The tail boom of a 35 kg unmanned helicopter carries the tail rotor and encloses its drive shaft. All positions are from its front end. It sits in a gear case and in two clamps, centred at 23 and 178 mm, and ends in the tail case's socket at 1,194 mm; all are bored for 40 mm. A 12 mm shaft turns inside it, in bearings 21 mm across whose holders stand at 23, 412 and 802 mm, each held by an M3 screw from below. Another M3 screw holds the tail case from above, at 1,185 mm. The tail rotor pushes sideways with 25 N, 1,040 mm behind the rear clamp, and may move no more than 10 mm. Collars grip the boom at 525 mm, for an aerial, and at 840 mm, for struts that take the vertical load. Yearly need: 120.

Stiffness decides here, not strength. A drawn aluminium tube is light, comes round enough for the clamps and only needs sawing, drilling in a jig and anodising.

With a 1 mm wall the 40 mm tube has a second moment of 23,300 mm⁴. The tail then moves 25 × 1,040³ / (3 × 69,000 × 23,300) = 5.8 mm. A 0.5 mm wall would let it move 11 mm, over the limit. The stress at the rear clamp is only 26,000 / 1,165 = 22 MPa.

The 38 mm bore leaves room for holders round the 21 mm bearings. Three 3.4 mm holes in the underside take their screws, and one in the top takes the tail case's. Holes at top and bottom lie on the neutral line when the boom bends sideways, so they cost little strength.

The part in CadQuery (millimetres):

```python
"""Boom. Along X from its front end."""

import cadquery as cq

CLEAR = {2.5: 2.9, 3: 3.4, 4: 4.5, 5: 5.5, 8: 8.2}
SADDLE_X = (143, 298)
BOOM_D = 40
BOOM_WALL = 1
BOOM_FRONT = 120
TAIL_X = 1350
CASE_X = TAIL_X - 39
CASE_PIN_X = -6
BOOM_REAR = CASE_X + 3
BUSH_X = [SADDLE_X[0] + k * (CASE_X - SADDLE_X[0]) / 3 for k in range(3)]


def drill(points, d, depth):
    return cq.Workplane("XY").pushPoints(points).circle(d / 2).extrude(depth)


result = (
    cq.Workplane("YZ")
    .circle(BOOM_D / 2)
    .circle(BOOM_D / 2 - BOOM_WALL)
    .extrude(BOOM_REAR - BOOM_FRONT)
    .cut(drill([(x - BOOM_FRONT, 0) for x in BUSH_X], CLEAR[3], -BOOM_D))
    .cut(drill([(CASE_X + CASE_PIN_X - BOOM_FRONT, 0)], CLEAR[3], BOOM_D))
)
```
